A spool of tape feeds a machine in short pulls and must stop when the pull stops. A leaf spring presses this part against the rims of the spool's two flanges.

- Flanges: ABS, 344 mm in diameter, 3 mm thick, outer faces 42 mm apart. The spool can drift 0.5 mm either way along its axis.
- Seat: a flat stainless face on the spring, 48 mm along the spool's axis and 16 mm along the rim. In use it lies 2.7 mm from the rims, square to the radius at its middle.
- Force: 0.75 N in all. Wanted drag: about 40 N mm at the spool.
- Quiet, with no scoring of the rims; replaceable without tools.
- Room air, 18 to 28 °C. 150 a year.

Drag of 40 N mm at a radius of 172 mm is 0.23 N of friction. From 0.75 N of pressure that asks for a coefficient near 0.3, which felt on ABS should give; it is to be tested. Felt is also quiet and soft on the rims.

One pad serves both flanges. At 46 mm it reaches 2 mm past each outer face, so the spool's 0.5 mm of drift never brings a rim to its edge. It is 14 mm long, which leaves a margin on the seat.

The felt is 3 mm thick in a gap of 2.7. The rim curves away by only 7² / (2 x 172) = 0.14 mm at the pad's ends, so the whole length rubs. Self-adhesive sheet, laser-cut with 1 mm corners, needs no tooling and peels off when worn.

CAD program (build123d, mm):

```python
"""Brake pad."""

from build123d import *

SPOOL_Y = 21
FELT = 3

with BuildPart() as p:
    with BuildSketch():
        RectangleRounded(14, 2 * SPOOL_Y + 4, 1)
    extrude(amount=FELT)

result = p.part
```
